Installers need to read a transformer's rating, voltages and connections without opening its cabinet. This plate carries that text on the front cover.

- Provide a text field of 140 x 70 mm, clear of the fixings.
- The cover is flat steel, 1.5 mm thick. It has four 3.2 mm holes, 66 mm to each side of the plate's centre and 40 mm above and below it, for 3 mm rivets with heads 5.3 mm across.
- The text must last as long as the transformer, in dry rooms up to 40 °C, with hands and cleaning cloths passing over it.
- The plate carries no load.
- 600 are needed a year.

The plate only has to stay flat, legible and free of rust. The steel cover backs it all over, so 0.5 mm of aluminium 5052-H32 is enough. It is cut flat and given a dark coat as the ground for the text.

The plate measures 144 x 92 mm. The rivet holes lie 6 mm from its edges, which leaves more than 3 mm of metal outside each rivet head. Between the upper and lower heads there is 80 − 5.3 = 74.7 mm, so the 70 mm field fits across the full width.

The holes are 3.2 mm, like those in the cover, and give the 3 mm rivets 0.2 mm of play. The corners are rounded to 2 mm, so that they don't catch a hand or a cloth.

CAD program (OpenSCAD, mm):

```openscad
// Nameplate.

$fn = 96;

COVER_T = 1.5;
NAMEPLATE_W = 144;
NAMEPLATE_H = 92;
NAMEPLATE_T = 0.5;
NAMEPLATE_R = 2;
NAMEPLATE_INSET = 6;
NAMEPLATE_HOLES = [
    for (i = [-1, 1], j = [-1, 1])
        [i * (NAMEPLATE_W / 2 - NAMEPLATE_INSET), j * (NAMEPLATE_H / 2 - NAMEPLATE_INSET)]
];
PLATE_RIVET = [3, COVER_T + NAMEPLATE_T];
RIVET_PLAY = 0.2;

module plate() {
    linear_extrude(NAMEPLATE_T)
        difference() {
            offset(r = NAMEPLATE_R)
                square([NAMEPLATE_W - 2 * NAMEPLATE_R, NAMEPLATE_H - 2 * NAMEPLATE_R], center = true);
            for (p = NAMEPLATE_HOLES)
                translate(p)
                    circle(r = (PLATE_RIVET[0] + RIVET_PLAY) / 2);
        }
}

plate();
```
